Cover for the bay over a vehicle's front axle; it also carries about 1 kg of electrical units. Datum: chassis centre, x right, y forward, mm.

- Bay: y 185 to 508, between side plates 370 apart; behind it a battery pack ends at y = 175. From y = 370 forward, each side has a 5 deep ledge for the cover's edge.
- M5 threads in the walls below: (±92.5, 190), (±40, 390), (±176, 503).
- Service opening 280 × 74 at (0, 437), under a lid held by M5 screws at (±55, 487).
- M4 screws from above: (-158, 249), (-22, 249), (-91, 322), (11, 322), (79, 226), (141, 226), (±40, 365).
- Circuit board on M3 posts: x = 32, 92, 152 at y = 261 and 331.
- Cables rise through 50 × 40 at (-130, 322) and a 20 grommet hole at (25, 213).
- No access from below once fitted. Damp possible. 5 a year.

Nothing can be held from below after fitting, so every thread has to belong to the sheet. I use 3 mm 5052-H32, thick enough for press-in nuts: eight 5.4 mm holes for M4 and two of 6.4 mm for the lid's M5. Six 4.2 mm holes take press-in posts for the board.

The panel is flat and laser cut, which puts the outline, openings and all holes in one operation. It is 369 mm wide between the side plates and 379 mm from y = 370 forward, where it laps onto the ledges. That leaves 0.5 mm a side.

Six 5.5 mm holes match the walls' threads. The cable opening is 60 × 46 mm with 10 mm corners, so an edge strip can follow it and still leave the space asked for. The service opening has the same corner radius. Black powder coat protects the sheet, with masking where bare metal is needed.

The part in build123d (millimetres):

```python
"""Front panel."""

from build123d import *

chassis_half, side_t, side_half = 205, 20, 498
plate_t = 3
inside_half = chassis_half - side_t
wall_t = 10
bulkhead_ys = (-390, -190, 190, 390)
wall_top_x = 92.5
lid_wall_x = 40
end_y = side_half + wall_t
panel_start, lap_start, panel_end_screw_x = 183, 370, 176
panel_window, panel_slot, brake_hole = (0, 437, 280, 74), (130, 322, 60, 46), (-25, 213, 20)
opening_r = 10
lid_screws = ((-55, 487), (55, 487))
hood_rebate = 5
bulk_plate_y = 380
bulk_screw_x = 40
fuse_places = [Pos(x, -296) * Rot(0, 0, 90) for x in (-152, -124)]
fuse_screw = 32
return_bar_place = Pos(105, -272)
bar_screw = 52
contactor_place = Pos(-81, -300) * Rot(0, 0, 90)
contactor_screw = 35
blocker_place = Pos(20, -332)
blocker_screw = 30
converter_place = Pos(-90, 249)
converter_screw = 68
relay_place = Pos(-40, 322)
relay_screw = 51
resistor_place = Pos(110, 226)
resistor_screw = 31
board_place = Pos(92, 296)
board_holes = [(x, y) for x in (-60, 0, 60) for y in (-35, 35)]
clear = {3: 3.4, 4: 4.5, 5: 5.5, 6: 6.6, 8: 9, 10: 11}
clinch = {4: (5.4, 7.9), 5: (6.4, 8.7)}  # hole, body
ON = (Align.CENTER, Align.CENTER, Align.MIN)


def spot(place, x=0, y=0):
    p = (place * Pos(x, y)).position
    return p.X, p.Y


def pair(place, x=0, y=0):
    return [spot(place, -x, -y), spot(place, x, y)]


def rod(d, z0, z1, points=((0, 0),), mode=Mode.ADD):
    with Locations(*[(x, y, z0) for x, y in points]):
        Cylinder(d / 2, z1 - z0, align=ON, mode=mode)


def bore(d, z0, z1, points=((0, 0),)):
    rod(d, z0, z1, points, Mode.SUBTRACT)


def slab(w, l, z0, z1, r=0, at=(0, 0), mode=Mode.ADD):
    with BuildSketch(Plane.XY.offset(z0)) as outline:
        with Locations(at):
            RectangleRounded(w, l, r) if r else Rectangle(w, l)
    extrude(outline.sketch, z1 - z0, mode=mode)


wall_ys = (-side_half - wall_t / 2, *bulkhead_ys, side_half + wall_t / 2)
bulk_foot_y = bulk_plate_y - 15
panel_units = {-1: [*[(place, fuse_screw) for place in fuse_places], (return_bar_place, bar_screw), (contactor_place, contactor_screw), (blocker_place, blocker_screw)],
               1: [(converter_place, converter_screw), (relay_place, relay_screw), (resistor_place, resistor_screw)]}
unit_holes = {end: [p for place, half in units for p in pair(place, half)] for end, units in panel_units.items()}
foot_holes = {end: pair(Pos(0, end * bulk_foot_y), bulk_screw_x) for end in (-1, 1)}
lid_holes = {end: [(x, end * y) for x, y in lid_screws] for end in (-1, 1)}
board_posts = [spot(board_place, *p) for p in board_holes]
end = 1

with BuildPart() as part:
    slab(2 * inside_half - 1, end_y - panel_start, 0, plate_t, 2, (0, end * (end_y + panel_start) / 2))
    slab(2 * (inside_half + hood_rebate) - 1, end_y - lap_start, 0, plate_t, 2, (0, end * (end_y + lap_start) / 2))
    for x, y, w, l in (panel_window, panel_slot):
        slab(w, l, 0, plate_t, opening_r, (-end * x, end * y), Mode.SUBTRACT)
    bore(brake_hole[2], 0, plate_t, [(-end * brake_hole[0], end * brake_hole[1])])
    for x, y in ((wall_top_x, bulkhead_ys[2]), (lid_wall_x, bulkhead_ys[3]), (panel_end_screw_x, wall_ys[-1])):
        bore(clear[5], 0, plate_t, pair(Pos(0, end * y), x))
    bore(clinch[4][0], 0, plate_t, unit_holes[end] + foot_holes[end])
    bore(clinch[5][0], 0, plate_t, lid_holes[end])
    if end > 0:
        bore(4.2, 0, plate_t, board_posts)

result = part.part
```
